Each side of a coil in a 200 V servo motor needs insulation from the stator's steel and cover on the side that faces the next coil, at about 108 C. With the tooth's centre line as datum and distances taken out from the motor's axis, the tooth's flank lies 1.25 mm to the side, the slot runs from 10.5 mm under the tooth's shoe to 15.7 mm at the yoke, its inner corners have a 0.25 mm radius, and its middle, which the next coil's insulation shares, lies at 15 degrees. The core is 30.8 mm long with a 1.5 mm insulator on each end; the coil is wound after this piece is in place, while the core is open, the wound stator is later vacuum potted in epoxy resin, and 720,000 pieces are needed a year.

Copper space is scarce, so the insulation should be thin. I use 0.125 mm PET film, cut on a die and creased hot; a moulded wall could not be this thin over such a length.

The film runs under the shoe, up the tooth's flank and along the yoke, with its bends matching the slot's 0.25 mm corners. Under the shoe it continues to 0.05 mm from the slot's middle. Two neighbouring films therefore close the slot's mouth to 0.1 mm and keep wire out of the bore.

Both edges end in 2.3 mm flaps. They stand open while the coil is wound and are then folded over it. They leave 0.8 mm between their edges, so they never overlap and take no extra thickness. The next coil's film is open at the same place, so in that strip the two coils face each other without film, about 0.4 mm apart; there the wire's enamel and the potting resin must insulate them.

The film is 33.8 mm long: the core plus 1.5 mm at each end, flush with the insulators' crowns. It is symmetrical end to end, so the same piece turned over serves the tooth's other side.

The model, in build123d:

```python
"""Slot liner. The middle of the stack is at z = 0."""

import math
from build123d import *

TEETH, SHEETS, SHEET_T = 12, 88, 0.35  # the stack is pressed to its length within 0.2, with a sheet more or less
CORE_L = SHEETS * SHEET_T
TOOTH_W, TOOTH_TIP, TOOTH_ROOT = 2.5, 10.5, 15.7
SLOT_R = 0.25
HALF_PITCH = 180 / TEETH
LINER_T, LINER_FLAP, LINER_LANE = 0.125, 2.3, 0.1
INSULATOR_T = 1.5
LINER_L = CORE_L + 2 * INSULATOR_T


def polar(radius, angle):
    return radius * math.cos(math.radians(angle)), radius * math.sin(math.radians(angle))


def slope(angle):
    return math.tan(math.radians(angle))


def rounded_polygon(points):
    """A face through (x, y, corner radius)."""
    with BuildSketch() as face:
        Polygon(*[p[:2] for p in points], align=None)
        for x, y, radius in points:
            if radius:
                fillet(face.vertices().sort_by_distance((x, y, 0))[0], radius)
    return face.sketch


def slot_half(along, gap):
    """How far from a tooth's middle a line lies that keeps that gap to the middle of the slot."""
    return along * slope(HALF_PITCH) - gap / polar(1, HALF_PITCH)[0]


def liner_points(inset):
    """The line along a slot liner, that far inside its outer face, beside the tooth along +x: flap, shoe, flank, yoke, flap."""
    tip, root, flank = TOOTH_TIP + inset, TOOTH_ROOT - inset, TOOTH_W / 2 + inset
    (c, s), gap = polar(1, HALF_PITCH), LINER_LANE / 2 + inset
    ends = [TOOTH_TIP + LINER_FLAP * c + inset * s, TOOTH_ROOT - LINER_FLAP * c + inset * s]
    on_lane = [(along, slot_half(along, gap)) for along in (ends[0], tip, root, ends[1])]
    return [*on_lane[:2], (tip, flank), (root, flank), *on_lane[2:]]


radii = (0, 1, 1, 1, 1, 0)
outside = [(x, y, k * SLOT_R) for (x, y), k in zip(liner_points(0), radii)]
inside = [(x, y, k * (SLOT_R - LINER_T)) for (x, y), k in zip(liner_points(LINER_T), radii)]
with BuildPart() as liner:
    extrude(rounded_polygon(outside + inside[::-1]), LINER_L / 2, both=True)

result = liner.part
```
